An animatronic animal breathes by rocking a foam chest pad about a crosswise hinge. Design the lever that carries the pad. Zero is the hinge axis in the mid-plane; x runs along the lever.

The hinge housing is 60 mm long and 36 mm in diameter. It is fixed in a 4 mm plate whose rim reaches 26 mm from the axis, also on the lever's side. The lever needs 3 mm of air at each end of the housing. On one side a bush is pressed into it, on the other the pin's step slides in it; both are 16 mm in diameter.

At x = 230 a pushrod's ball, 14 mm wide, is held by an M10 screw. The ball's middle lies 23 mm to one side, with a 3 mm spacer outside it. The rod gives up to 330 N and swings the lever 3° each way, 10 to 20 times a minute. The pad is 170 by 256 mm and is glued on from below. 20 a year.

The pad wants a broad flat face and the hinge wants two cheeks, so the lever is a channel folded from one 4 mm sheet: a web below, an ear on each side.

The cheeks stand 60 + 2 × 3 = 66 mm apart inside, which makes the channel 74 mm wide. The same spacing suits the pushrod: 23 mm plus half the ball plus the spacer is 33 mm, exactly the cheek's inner face.

The web's underside lies 32 mm below the axis: 26 mm for the plate's rim, 2 mm of air and 4 mm of sheet. Its 262 mm length gives the glue a long bed.

Both ears have the same holes, 16 mm at the hinge and 10.2 mm at x = 230, with 16 mm of ear beyond each centre. At 330 N the M10 screw presses on the cheek with only 8 MPa. The blank is laser cut and bent to a 4 mm inside radius. The hinge holes are reamed in line afterwards, since bending shifts them.

The part in OpenSCAD (millimetres):

```openscad
/* Chest lever. Here z = 0 is the web's underside and z points up, so the hinge axis lies at x = 0, z = 32. */

$fn = 96;
eps = 0.01;

CHANNEL_T = 4;
CHEST_WEB = 32;
CHANNEL_END = 16;

// jaw and chest pivot
housing_length = 60;
gap = 3;  // between housing and cheek
hole = 16;  // in the cheeks
span = housing_length + 2 * gap;
reach = span / 2 + CHANNEL_T;

PIN_HOLE = 10.2;
lever = 230;

radius = CHANNEL_T;  // inside the bends
setback = radius + CHANNEL_T;
length = lever + 2 * CHANNEL_END;
height = CHEST_WEB + CHANNEL_END;

// A trough with its bottom corners rounded to r about the bend axes.
module trough(r, top) {
    half = reach - setback;
    hull() {
        for (side = [-1, 1])
            translate([side * half, setback])
                circle(r);
        translate([-half - r, setback])
            square([2 * (half + r), top - setback]);
    }
}

// The web and both ears, seen along the lever.
module section() {
    difference() {
        trough(setback, height + 1);
        trough(radius, height + 2);
    }
}

// The outline of an ear, with its pivot and pin holes.
module ear() {
    difference() {
        hull() {
            translate([-CHANNEL_END, 0])
                square([length, CHEST_WEB]);
            for (x = [0, lever])
                translate([x, CHEST_WEB])
                    circle(CHANNEL_END);
        }
        translate([0, CHEST_WEB])
            circle(d = hole);
        translate([lever, CHEST_WEB])
            circle(d = PIN_HOLE);
    }
}

intersection() {
    translate([-CHANNEL_END - eps, 0, 0])
        rotate([90, 0, 90])
            linear_extrude(length + 2 * eps)
                section();
    rotate([90, 0, 0])
        linear_extrude(2 * (reach + eps), center = true)
            ear();
}
```
